In each bending joint a small gear turns in an open slot at the end of a finger segment. Glove fibres and wires must not get at its teeth. Design a cover for the slot. The gear is 8.8 mm across its tips, and the slot is 4.2 ±0.05 mm wide. The segment's end is rounded about the gear's axis with a 5.3 mm radius, and the cover must not stand proud of it by more than 0.1 mm. It should shield at least 120° of the rim, from the worm's housing at the top round to the palm side. It carries no load but a stray touch, and goes in after the gear. A magnet beside the joint is read by a sensor, so the cover must not disturb its field. A hand has eleven of these joints, which makes 3,300 a year.

From the gear's tips at 4.4 mm to the segment's surface at 5.3 mm there is 0.9 mm for clearance and cover together. A strip of 0.6 mm fits, with its inside at 4.7 mm: 0.3 mm clear of the teeth, and flush outside along its arc.

Stainless 304 is stiff enough at that thickness, doesn't rust in a warm glove, and is almost non-magnetic. The blank is a plain rectangle cut from sheet and bent to one radius, so it needs no die of its own.

The strip is 4.05 ±0.05 mm wide. That leaves 0.025 to 0.125 mm a side in the slot, with adhesive to fill it and hold the strip. A closer strip of 4.16 mm, with 0.02 mm a side, wouldn't go into a slot at its lower limit, which is 4.15 mm wide. The arc covers 134°. A straight leg of 0.7 mm follows at each end, since a bend can't run right up to the edge of a strip; its end stands 0.05 mm proud.

The part in FreeCAD (millimetres):

```python
"""Wheel guard. z is the gear's axis, and the strip is bent round it from -y on."""

import FreeCAD as App
import Part
from FreeCAD import Vector

WHEEL_TEETH = 20


class Drive:
    """The sizes of one worm stage."""

    def __init__(self, module, teeth, slot_half):
        self.slot_half = slot_half
        self.slot_floor = module * (teeth / 2 + 1) + 0.2
        self.guard_r = self.slot_floor + 0.1


SMALL = Drive(module=0.4, teeth=WHEEL_TEETH, slot_half=2.1)
GUARD_T = 0.6
GUARD_LEG = 0.7
GUARD_SPAN = 134
GUARD_PLAY = 0.075  # on each side in the slot; the widths of slot and strip may each be 0.05 off

drive = SMALL
span = GUARD_SPAN

half = drive.slot_half - GUARD_PLAY
outer_r = drive.guard_r + GUARD_T
origin = Vector(0, 0, 0)
axis = Vector(0, 0, 1)
base = Vector(0, 0, -half)

bend = Part.makeCylinder(outer_r, 2 * half, base, axis, span)
bend = bend.cut(Part.makeCylinder(drive.guard_r, 2 * half, base, axis))
bend = bend.rotated(origin, axis, -90)

start_leg = Part.makeBox(GUARD_LEG, GUARD_T, 2 * half, Vector(-GUARD_LEG, -outer_r, -half))
end_leg = Part.makeBox(GUARD_LEG, GUARD_T, 2 * half, Vector(0, -outer_r, -half))
end_leg = end_leg.rotated(origin, axis, span)

result = bend.multiFuse([start_leg, end_leg]).removeSplitter()
Part.show(result)
```
